Each arm of a four-rotor farm drone needs a beam from its folding hinge to its motor, 32,000 a year, and one part should serve all four arms. Measured outward from the hinge pin, a cast aluminium socket, 50.25 mm in bore at its bottom and 51.3 mm at its mouth, is glued round it from 34 to 92 mm, with an M4 locking screw at 46 mm that enters from either side, level or 14° above level; a cast aluminium clamp of 50 mm bore grips it from 545 to 609 mm with M5 bolts across it at 552 and 602. A controller on top sends its leads down through a 24.7 mm spout at 366 mm. The rotor lifts with up to 540 N at 577 mm, in rain and wet fertiliser.

The sockets fix a 50 mm round outside, which leaves wall and material open. Carbon fibre would be lighter, but in wet fertiliser it would corrode the aluminium castings that grip it. I use 6061-T6 tube with a 2 mm wall.

Bending is greatest where the tube leaves the socket: 540 N × 485 mm / 3,480 mm³ = 75 MPa. At the 25 mm lead hole the moment is down to 114 N·m, and the cut section sees about 56 MPa before local concentration. The clamp's bolt holes lie at the sides, near the neutral axis for lift.

Four 4.1 mm holes at the inner end cover every position of the locking screw, so the same tube fits all arms. It is sawn to 574 mm, drilled in a jig and painted, all but the inner 58 mm, which stay bare for the glue.

CAD program (FreeCAD, mm):

```python
"""Arm tube, along x, with z up. x = 0 is at the frame's corner; the hinge pin is at x = 266."""

from math import cos, radians, sin
import FreeCAD as App
import Part
from FreeCAD import Vector

TUBE_D = 50
ARM_WALL = 2
HINGE_AT, ESC_AT, MOTOR_AT = 266, 668, 843
ARM_START = HINGE_AT + 34
ARM_END = MOTOR_AT + 31
ROOT_SCREW = 46
FRONT_ROLL = 14
ESC_PORT_X = -36
ESC_PORT_D = 25
MOUNT_BOLT_X = 25
X_AXIS = Vector(1, 0, 0)


def polar(radius, angle, centre=(0, 0)):
    return centre[0] + radius * cos(radians(angle)), centre[1] + radius * sin(radians(angle))


def hole(at, along, d, depth):
    """A drilled hole, full size to that depth."""
    at, along = Vector(*at), Vector(*along)
    return Part.makeCylinder(d / 2, depth + 0.5, at - along * 0.5, along)


def ring(bore, outside, start, end):
    base = Vector(start, 0, 0)
    outer = Part.makeCylinder(outside / 2, end - start, base, X_AXIS)
    return outer.cut(Part.makeCylinder(bore / 2, end - start, base, X_AXIS))


ARM_HOLES = [*[hole((HINGE_AT + ROOT_SCREW, *polar(TUBE_D / 2, a)), (0, *polar(-1, a)), 4.1, 4) for a in (0, FRONT_ROLL, 180 - FRONT_ROLL, 180)],
             *[hole((MOTOR_AT + x, s * TUBE_D / 2, 0), (0, -s, 0), 5.2, 4) for s in (1, -1) for x in (MOUNT_BOLT_X, -MOUNT_BOLT_X)],
             hole((ESC_AT + ESC_PORT_X, 0, TUBE_D / 2), (0, 0, -1), ESC_PORT_D, 9)]

part = ring(TUBE_D - 2 * ARM_WALL, TUBE_D, ARM_START, ARM_END)
part = part.cut(ARM_HOLES)

result = part
Part.show(result)
```
